- Closes one end of a prosthetic knee's hollow axle and keeps the battery inside from rattling.
- Depths count inward from the outer face of the shin's cheek. That face is 38 mm across; in front of it the shin's side falls away, to 4 to 7 mm deep.
- Seat: 32 mm bore, with a groove of 32.8 mm from 2.6 to 4.6 mm deep. The axle's end lies at 4.6 mm.
- Battery: a foam pad, 6.6 mm across, on the axle's centre line; its free face lies 8.6 mm deep and should be squeezed by 0.8 mm.
- A battery plug starts 3.6 mm off the centre line, 8.7 mm deep.
- On the left, the battery's 1.3 mm lead leaves through a 6 mm grommet in the corner between the seat's wall and floor, to the rear and 40° below level.
- Patients' trousers rub over it; it gets knocked and rained on.
- Clinic staff open it by hand, often, and without tools.
- Two per leg, 10,000 a year.

Opening by hand, again and again, calls for a soft part that snaps. TPU bends without tiring and shrugs off knocks, and 10,000 a year carry a simple injection mould.

The cover is a shallow 36 mm dome, 2.2 mm high, so cloth slides over it. Behind it a skirt fits the 32 mm seat. Six slits divide it into tongues with a bead 0.35 mm proud, which springs into the groove. Each slit is 6 mm wide, and on the left one must stand over the battery's lead, or a tongue pinches it: the cap goes on with its tail forward and 20° down. The bead is low enough to be stripped from the mould without slides. It is on the skirt's outside, so the core inside the skirt must draw back first, to let the tongues bend inward.

A hollow stem, 6 mm across at its tip, reaches 9.4 mm deep and squeezes the pad by the 0.8 mm asked. Its 3 mm radius passes the plug with 0.6 mm to spare. A rounded tail, 11 mm wide, stands 8 mm out from the rim as a grip for peeling the cap off. Pointing forward, it overhangs the cheek's face by 7 mm, which leaves room behind it for a fingertip.

The bead's depth is what keeps the rain out. The squeezed pad pushes the cap outward, so any play of the bead in the groove lifts the rim off the cheek. With its crest 3 mm deep, the bead would have 0.06 mm of play. The crest is therefore 2.8 mm deep: the slope behind it bears on the groove's outer edge and pulls the rim onto the cheek, with 0.14 mm in hand.

The model, in CadQuery:

```python
"""Axis cap. z = 0 is the cheek's outer face and z points outward, so depths are negative; CHEEK_Y counts from the leg's middle."""

import math

import cadquery as cq

AXLE_L = 64
CAP_D = 36
CAP_TAIL = 26
CAP_TAIL_W = 11
CAP_WALL = 1.5
CAP_SEAT, CAP_BARB, CAP_SLIT, CAP_TONGUES = 32, 0.3, 6, 6
CELL_L = 50
CELL_PAD_T = 3
CELL_PAD_SQUEEZE = 0.8
CHEEK_Y = 36.6


def round_piece(*corners):
    """A round piece about z, from the corners (diameter, height) of half its section."""
    points = [(d / 2, z) for d, z in corners]
    return cq.Workplane("XZ").polyline(points).close().revolve(360, (0, 0), (0, 1))


skirt, barb, tip = CAP_SEAT - 0.1, CAP_SEAT + 2 * CAP_BARB, AXLE_L / 2 + 0.3 - CHEEK_Y
stem = CELL_L / 2 + CELL_PAD_T - CELL_PAD_SQUEEZE - CHEEK_Y

tongues = round_piece((skirt - 2.4, 0), (skirt - 2.2, tip), (skirt - 0.3, tip), (barb, tip + 1.5), (skirt, tip + 1.9), (skirt, 0))  # snap tongues; their bead pulls the rim onto the cheek
slit_end = CAP_SLIT - 2 * tip * math.tan(math.radians(2))
slit = (
    cq.Workplane("XY")
    .rect(CAP_SLIT, CAP_SLIT)
    .workplane(offset=tip)
    .rect(slit_end, slit_end)
    .loft()
    .val()
)
slits = (
    cq.Workplane("XY")
    .polarArray(CAP_SEAT / 2, 0, 360, CAP_TONGUES)
    .eachpoint(lambda loc: slit.moved(loc))
)
tongues = tongues.cut(slits)

top, rim = CAP_WALL + 0.7, CAP_D / 2 - 0.4
dome_r = (rim**2 + (top - 1) ** 2) / (2 * (top - 1))
dome_mid = (rim / 2, top - dome_r + math.sqrt(dome_r**2 - (rim / 2) ** 2))
disc = (
    cq.Workplane("XZ")
    .lineTo(CAP_D / 2, 0)
    .lineTo(rim, 1)
    .threePointArc(dome_mid, (0, top))
    .close()
    .revolve(360, (0, 0), (0, 1))
)

# the tail, by which it is peeled off
tail = (
    cq.Workplane("XY")
    .center(CAP_TAIL / 2, 0)
    .slot2D(CAP_TAIL, CAP_TAIL_W)
    .extrude(CAP_WALL + 0.3, taper=10)
)

post = round_piece((3.6, 0), (4, stem), (6, stem), (6.4, 0))  # bears on the battery

result = disc.union(tongues).union(tail).union(post)
```
